One joint motor serves twelve axes of a field carrier. This is its body: it holds the stator and front bearing and locates the motor on a gearbox.

Datum: mounting face.

- Gearbox: 60 mm pilot bore, 4 mm deep; four M5 threads on a 125 mm circle. On the four lifting axes a 20 mm plate takes its place, with the same threads and a 60.1 mm bore right through.
- Front bearing 20 × 42 × 12 mm, from 2 to 14 mm.
- Stator 115 mm in diameter, stack from 22.5 to 47.5 mm, windings 6.5 mm beyond each end. It is bonded in, and its heat must get out.
- The air gap to the rotor is only 0.6 mm a side.
- A rear plate with a 4 mm spigot closes it at 64 mm. Long screws clamp plate, body and gearbox together.
- An M18 × 1.5 cable socket points sideways, centred at 52 mm.
- Torque 12 N·m; −25 to 40 °C, damp.
- 1,200 a year.

The 0.6 mm air gap settles how this is made: bearing seat and stator bore must share one axis. I turn the body from sawn 6061-T6 bar and finish both seats in one chucking. Aluminium leads the stator's heat out and is light, which counts twelve times over.

The outside is 134 mm. Round the 115.05 mm stator bore that leaves a 9.5 mm wall, enough for four 5.5 mm through holes on the 125 mm circle with about 2 mm of metal on either side. They only pass the clamping screws.

A shoulder 1.8 mm wide stops the stator and stays clear of its windings. The bearing seat is 42.03 mm, with room for retaining compound, and a lip with a 36 mm opening holds the outer ring. The pilot stands 3 mm proud, so it cannot bottom in its 4 mm recess. The socket's thread passes through the wall midway between two screws. The alloy stands the damp without paint.

CAD program (FreeCAD, mm):

```python
"""Servo housing."""

import math
import FreeCAD as App
import Part
from FreeCAD import Vector

BONDED = 0.015
CLEAR = {3: 3.4, 4: 4.5, 5: 5.5, 6: 6.6, 8: 9, 10: 11, 12: 13.5, 16: 17.5, 18: 19}
DOWN = Vector(0, 0, -1)
FORE = Vector(1, 0, 0)


def sin(angle):
    return math.sin(math.radians(angle))


def cos(angle):
    return math.cos(math.radians(angle))


def circle_of(diameter, count, z, start=0):
    """Points evenly spaced on a bolt circle."""
    return [Vector(diameter / 2 * cos(start + 360 * k / count), diameter / 2 * sin(start + 360 * k / count), z) for k in range(count)]


def chamfered(profile):
    """A profile's points, with each corner (r, z, size) broken by that size."""
    points = []
    for k, (r, z, *size) in enumerate(profile):
        for r1, z1, *_ in (profile[k - 1], profile[(k + 1) % len(profile)]) if size else ():
            share = size[0] / math.hypot(r1 - r, z1 - z)
            points.append(Vector(r + (r1 - r) * share, 0, z + (z1 - z) * share))
        if not size:
            points.append(Vector(r, 0, z))
    return points


def turned(profile):
    """A solid of revolution about z."""
    points = chamfered(profile)
    face = Part.Face(Part.makePolygon(points + points[:1]))
    return face.revolve(Vector(0, 0, 0), Vector(0, 0, 1), 360)


B6004_OUTSIDE = 42
SERVO_MOTOR_OUTSIDE = 115
SERVO_MOTOR_LOW = 22.5  # where its stack begins
SERVO_D = 134
SERVO_PILOT = 60
SERVO_CASE = 64
SERVO_WALL = 14
SERVO_FRONT_BEARING = 2
SERVO_LEAD_Z = 52
SERVO_SOCKET_THREAD = 18
SERVO_TIES = 125  # circle of the four screws that hold plate, housing and mount together
SEAT = SERVO_MOTOR_OUTSIDE / 2 + 0.025  # the stator is bonded
SERVO_SEAT = B6004_OUTSIDE / 2 + BONDED
HOUSING_OUTSIDE = [(SERVO_PILOT / 2 - 0.02, -3, 0.5), (SERVO_PILOT / 2 - 0.02, 0), (SERVO_D / 2, 0, 0.5), (SERVO_D / 2, SERVO_CASE, 0.5)]
HOUSING_INSIDE = [(SEAT, SERVO_CASE, 0.5), (SEAT, SERVO_MOTOR_LOW), (SEAT - 1.8, SERVO_MOTOR_LOW), (SEAT - 1.8, SERVO_WALL), (SERVO_SEAT, SERVO_WALL, 0.5),
                  (SERVO_SEAT, SERVO_FRONT_BEARING), (18, SERVO_FRONT_BEARING), (18, -3)]
HOUSING_HOLES = [Part.makeCylinder(CLEAR[5] / 2, SERVO_CASE, point, DOWN) for point in circle_of(SERVO_TIES, 4, SERVO_CASE, 45)]
HOUSING_HOLES.append(Part.makeCylinder(SERVO_SOCKET_THREAD / 2, 12, Vector(-SERVO_D / 2, 0, SERVO_LEAD_Z), FORE))

result = turned(HOUSING_OUTSIDE + HOUSING_INSIDE).cut(HOUSING_HOLES)
Part.show(result)
```
